The tray closes the bottom of a plasma asher's frame and carries its radio-frequency generator. Positions are from the frame's front and from its centre line, with right positive.

- It fills an opening of 485 x 750 mm, which begins 25 mm behind the front. The rails around it are 25 mm deep.
- The generator weighs about 20 kg and stands on four rubber feet of 22 mm diameter, at -64 and 164 mm across and 92 and 452 mm back. It slides in over the front rail, so nothing may stand up there.
- Two M6 bolts hold the generator's stays, at -146 mm across and 138 and 392 mm back.
- Three M4 screws hold a guard, at -200, 0 and 200 mm across and 694 mm back.
- All screws are driven from above, with no hand underneath.
- Quantity: 30 a year.

A generator of about 20 kg has to slide in from the front and stand on a flat floor. The tray is therefore folded downward: its top is level with the rails, and no edge stands in the way.

It is 2 mm DC01 sheet, laser-cut and folded on four sides, 484 x 749 mm outside. The flanges are 20 mm deep and stand along the 25 mm rails, so they end 5 mm above the rails' undersides. They are welded to the rails, which holds the sheet along all four edges. The tray is 1 mm smaller each way than its opening, because folded sheet is only true to about 0.5 mm: a tray of the full 485 x 750 mm could come out 0.5 mm too large and jam between the rails. The welds bridge the 0.5 mm that this leaves on each side. The generator's 20 kg x 9.8 = 196 N spreads over four feet, about 49 N each.

Five holes take pressed-in nuts: two of 8.7 mm for M6 and three of 5.4 mm for M4. The nuts stay in the sheet, so stays and guard are screwed down from above by one person.

At 30 a year, laser and press brake need no tooling of their own. The tray is powder-coated with the frame.

CAD program (OpenSCAD, mm):

```openscad
// Floor tray. The origin is the middle of its top face, 400 mm behind the frame's front; y points to the back.

$fn = 96;
eps = 0.01;

SIDES = [-1, 1];
CLINCH_HOLE_4 = 5.4;
CLINCH_HOLE_6 = 8.7;
WIDTH = 535;
DEPTH = 800;
TUBE = 25;
SPAN_X = WIDTH - 2 * TUBE;
SPAN_Y = DEPTH - 2 * TUBE;
TRAY_T = 2;
TRAY_FLANGE = 20;
TRAY_GAP = 0.5;  // to the rails on each side, for the scatter of the folds; the welds bridge it
PAN_GAP = 0.2;  // between the flanges at a folded corner
STAY_X = -130;
STAY_Y = [146, 400];
STAY_BOLT = [-16, -8];
GUARD_Y = 680;
GUARD_FEET = [for (x = [-200, 0, 200]) [x, GUARD_Y + 14]];

module holes(d, z0, z1, at) {
    for (p = at)
        translate([p[0], p[1], z0 - eps])
            cylinder(d = d, h = z1 - z0 + 2 * eps);
}

// Block from bottom to top, with its two upper corners rounded.
module round_top(w, bottom, top, r) {
    hull() {
        for (s = SIDES)
            translate([s * (w / 2 - r), top - r])
                circle(r);
        translate([-w / 2, bottom])
            square([w, 1]);
    }
}

// Section of bent sheet, inside radius t.
module folded(across, deep, t) {
    difference() {
        round_top(across, -deep, 0, 2 * t);
        round_top(across - 2 * t, -deep - 1, -t, t);
    }
}

// A sheet with its outer face on z = 0 and four flanges folded down, which meet at their inner corners.
module pan(w, h, deep, t) {
    for (side = [[w, h, 0], [h, w, 90]]) {
        across = side[0];
        along = side[1];
        reach = along / 2 - t - PAN_GAP;
        rotate([90, 0, side[2]]) {
            linear_extrude(height = along - 4 * t, center = true)
                folded(across, deep, t);
            linear_extrude(height = 2 * reach, center = true)
                for (s = SIDES)
                    translate([s * (across - t) / 2, -deep / 2 - t])
                        square([t, deep - 2 * t], center = true);
        }
    }
}

difference() {
    pan(SPAN_X - 2 * TRAY_GAP, SPAN_Y - 2 * TRAY_GAP, TRAY_FLANGE, TRAY_T);
    holes(CLINCH_HOLE_6, -TRAY_T, 0,
          [for (y = STAY_Y) [STAY_X + STAY_BOLT[0], y + STAY_BOLT[1] - DEPTH / 2]]);
    holes(CLINCH_HOLE_4, -TRAY_T, 0,
          [for (p = GUARD_FEET) [p[0], p[1] - DEPTH / 2]]);
}
```
